Each carbon brush of a 12 V motor slides in an open-topped plastic channel. The channel needs a lid, and the brush needs a terminal; one part should do both.
- Channel 5.2 mm wide. Two plastic pegs of 1.4 mm stand beside it, 7.6 mm apart across it; the midpoint between them is the datum. Their ends can be formed over into heads of 2.4 mm.
- The brush's flexible lead, 0.8 mm thick, comes up at the datum and must follow at least 1.5 mm of wear along the channel.
- Leads of 0.8 mm copper are welded on top, beside the pegs and 2 mm from them along the channel.
- A flat plastic wall passes 6.05 mm from the datum. Its normal is 65 degrees from the channel's outward direction.
- Current 4.5 A, 8 A at cut-off.
- Two per motor, 30,000 a year.

Brass C260 conducts well enough, welds to copper and blanks cleanly, so lid and terminal can be one flat stamping. At 8 A the narrowest way, past the ends of the slot, is (7 - 4.4) × 0.46 = 1.2 mm², or 6.7 A/mm², which so short a neck between wide ends can carry.

The plate is 7 × 10.6 mm. The long side spans the channel and both pegs. Beyond a peg's head it leaves only 5.3 - 3.8 - 1.2 = 0.3 mm, so the welds go beside the heads, where the short side leaves 3.5 - 1.2 = 2.3 mm for a 0.8 mm lead. Holes of 1.6 mm drop over the 1.4 mm pegs, whose ends are then headed to hold the plate.

A slot of 4.4 × 1.3 mm runs along the channel. From its middle the brush lead can travel 2.2 - 0.4 = 1.8 mm, which covers the 1.5 mm of wear.

The corners matter more than they look. A square corner would reach 6.28 mm towards the slanting wall, which stands at 6.05. Rounded to 2 mm it reaches 5.62, a gap of 0.4 mm. All four are alike, so the plate fits either way round.

The model, in build123d:

```python
"""Brush plate."""

from build123d import *

PEG_HOLE = 1.6
PEG_AT = (11.2, 3.8)
PLATE_T = 0.46
PLATE_SIZE = (7, 10.6)
PLATE_CORNER = 2
PLATE_SLOT = (4.4, 1.3)

with BuildPart() as plate:
    with BuildSketch():
        RectangleRounded(*PLATE_SIZE, PLATE_CORNER)
        with Locations((0, -PEG_AT[1]), (0, PEG_AT[1])):
            Circle(PEG_HOLE / 2, mode=Mode.SUBTRACT)
        SlotOverall(*PLATE_SLOT, mode=Mode.SUBTRACT)  # the pigtail follows the brush as it wears
    extrude(amount=PLATE_T)

result = plate.part
```
